- Closes the outer end of a drone's arm, a round tube with a 20.4 mm bore, and steadies what comes out of it.
- Measured from the tube's axis, with y up, these pass through: three motor leads of 2.6 mm side by side at 3 mm pitch, centred at (0, 2); a 6 mm spray hose at (0, −4); a 3.6 mm sheathed lead at (−6, −1.6).
- Leads and hose are already in place, with plugs on, when the bung is fitted. It must come out again by hand.
- Any water in the arm must be able to seep out at the bottom.
- Vibration, sun, spray mist.
- 200 a year.

Since everything is threaded before the bung arrives, it has to open sideways. I cut it from 6 mm EPDM sheet, which stands weather and water, by laser: the shape is flat and 200 a year don't pay for a mould.

One 0.6 mm slit runs from the lead slot down through the hose hole to the rim, and a short side slit joins the sheathed lead's hole to the hose hole. Each lead is laid in from the edge. The slit ends at the bottom, in the notch that drains the arm.

The openings are 0.2 mm larger than what they hold. The disc is 21.1 mm across, 0.7 mm over the tube's bore, so pushing it in makes it grip. That also shuts the slit: the rim has to lose about 2.1 mm of its length, and the slit gives only 0.6 mm. With the slit alone, the bung would therefore hold water back. So the rim has a notch 4 mm wide and 1.5 mm deep at the bottom, through the full thickness. Even if the notch took up all 2.1 mm, 1.9 mm would stay open, and about 2 mm of rubber is left under the hose hole. Drainage should still be tested. About 4 mm goes into the tube and 2 mm stays out for the fingers.

The part in CadQuery (millimetres):

```python
"""Hose bung."""

import cadquery as cq

BUNG_D = 21.1
BUNG_T = 6
BUNG_SLIT = 0.6
BUNG_PLAY = 0.2
BUNG_NOTCH, BUNG_NOTCH_DEEP = 4, 1.5  # drains the arm, as the tube squeezes the slit shut
LEAD_D, LEAD_PITCH, LEAD_Z = 2.6, 3, 2  # motor leads, side by side at the arm's end
HOSE_Z, SHEATH_AT = -4, (-6, -1.6)  # a spray hose and an atomiser's lead, below them
SHEATH_D = 3.6  # sheathed leads of two to ten cores
HOSE_D = 6
ways = [((0, HOSE_Z), HOSE_D), (SHEATH_AT, SHEATH_D)]

lead_d = LEAD_D + BUNG_PLAY

plug = cq.Workplane("XY").circle(BUNG_D / 2).extrude(BUNG_T)
plug = plug.cut(
    cq.Workplane("XY").center(0, LEAD_Z).slot2D(2 * LEAD_PITCH + lead_d, lead_d).extrude(BUNG_T)
)
plug = plug.cut(
    cq.Workplane("XY").center(0, LEAD_Z - BUNG_D / 2).rect(BUNG_SLIT, BUNG_D).extrude(BUNG_T)
)
for (x, y), d in ways:
    plug = plug.cut(cq.Workplane("XY").center(x, y).circle((d + BUNG_PLAY) / 2).extrude(BUNG_T))
    if x:
        plug = plug.cut(cq.Workplane("XY").center(x / 2, y).rect(abs(x), BUNG_SLIT).extrude(BUNG_T))
plug = plug.cut(
    cq.Workplane("XY")
    .center(0, -BUNG_D / 2)
    .rect(BUNG_NOTCH, 2 * BUNG_NOTCH_DEEP)  # half of it lies outside the rim
    .extrude(BUNG_T)
)

result = plug
```
